Inside a quadcopter's tail we need a support that takes the knocks on the video antenna and the tug on the battery leads, so that neither reaches a solder joint.

From the body's centre, tail toward +x: it stands on two M3 pillars at (60, ±15), 10 mm above the floor, between walls 39 mm apart. The transmitter hangs below by its SMA jack at (60, 0). The jack's thread is 6.35 mm, 5.85 mm across its flat, which faces the tail, and rises 11 mm from the support's underside. A 1.8 mm panel nut goes on it, and 5.54 mm must stay free for the antenna's plug. The jack must not turn.

Two 3.2 mm battery leads cross on top at (37, 6), heading 20° from +x toward +y; anchor them there. Behind that point they climb at about 30° to a window in the lid. Allow 30 N along the leads when the pilot unplugs. One per aircraft, 2,000 a year.

The jack sets the thickness: 11 − 1.8 − 5.54 leaves at most 3.66 mm. I use 3 mm phenolic laminate, routed flat, which keeps 6.2 mm of thread free.

A bar 11 mm wide spans the pillars and swells to 15 mm round the jack. The hole is a D, 6.5 mm across and 6 mm to its flat, so the jack can't turn when the antenna is tightened.

A tongue reaches forward from the bar to the leads. Notches on both sides narrow it to 7.8 mm, and a cable tie round that waist can't slide along. The leads' line runs on to within 1 mm of the pillar at (60, 15), so, seen from above, the tug goes almost straight into it. It also lifts the tongue: of the 30 N, 15 N pull upward 25 mm from the pillar, and 26 N pull along the tongue, 3.1 mm above its mid-plane. Together they bend it with about 460 N mm, which over a section of 11 × 3 mm is 28 MPa; the laminate bears about 100 MPa. The outer corners are rounded in plan so that they don't cut the wires. The top edge at the tongue's tip, where the leads cross, would chafe their insulation if it were left sharp, so a 45° cutter breaks it by 0.4 mm.

CAD program (CadQuery, mm):

```python
"""Antenna bridge. Its D-hole keeps the jack from turning; the battery leads are tied to the waist of its tongue.
x and y run from the body's centre; z = 0 is the bridge's underside, 10 mm above the floor."""

import math

import cadquery as cq

DECK_T = 3
M3_CLEAR = 3.2
ANTENNA_X = 60
SMA_HOLE = 6.5
SMA_HOLE_FLAT = 6
BRIDGE_W = 37
BRIDGE_L = 11
BRIDGE_BOSS_D = 15
BRIDGE_POSTS = [(ANTENNA_X, s * 15) for s in (-1, 1)]
LEAD_TIE = cq.Location((37, 6, 0), (0, 0, 1), 20)     # x runs along the leads
TONGUE_W, TONGUE_TIP, TONGUE_ROOT, WAIST = 11, 4.5, 5, (3.2, 7.8)
EDGE_BREAK = 0.4

flat_x = SMA_HOLE_FLAT - SMA_HOLE / 2
flat_y = math.sqrt((SMA_HOLE / 2) ** 2 - flat_x ** 2)
d_hole = (
    cq.Workplane("XY", origin=(ANTENNA_X, 0, 0))
    .moveTo(flat_x, -flat_y)
    .threePointArc((-SMA_HOLE / 2, 0), (flat_x, flat_y))
    .close()
    .extrude(DECK_T)
    .edges("|Z")
    .fillet(1.3)
)

tip = [(LEAD_TIE * cq.Location((-TONGUE_TIP, s * TONGUE_W / 2, 0))).toTuple()[0][:2] for s in (1, -1)]
tongue = (
    cq.Workplane("XY")
    .polyline([*tip, (ANTENNA_X, TONGUE_ROOT), (ANTENNA_X - BRIDGE_L / 2, BRIDGE_W / 2)])
    .close()
    .extrude(DECK_T)
)
boss = cq.Workplane("XY", origin=(ANTENNA_X, 0, 0)).circle(BRIDGE_BOSS_D / 2).extrude(DECK_T)
waist = (
    cq.Workplane(cq.Plane(LEAD_TIE))
    .pushPoints([(0, s * (WAIST[1] / 2 + WAIST[0])) for s in (-1, 1)])
    .rect(WAIST[0], 2 * WAIST[0])
    .extrude(DECK_T)
    .edges("|Z")
    .fillet(1.3)
)

# top edge of the tip, where the leads cross
tip_edge = LEAD_TIE * cq.Location(
    (EDGE_BREAK / 2 - TONGUE_TIP, 0, DECK_T - EDGE_BREAK / 2), (0, 1, 0), -45
)
edge_cutter = cq.Workplane(cq.Plane(tip_edge)).box(DECK_T, TONGUE_W, DECK_T, centered=(True, True, False))

bridge = (
    cq.Workplane("XY", origin=(ANTENNA_X, 0, 0))
    .rect(BRIDGE_L, BRIDGE_W)
    .extrude(DECK_T)
    .union(boss)
    .union(tongue)
    .edges("|Z")
    .filter(lambda e: abs(e.Center().y) > 0.1)
    .fillet(1.3)
    .cut(waist)
    .cut(d_hole)
    .cut(edge_cutter)
    .copyWorkplane(cq.Workplane("XY", origin=(0, 0, DECK_T)))
    .pushPoints(BRIDGE_POSTS)
    .hole(M3_CLEAR)
)

result = bridge
```
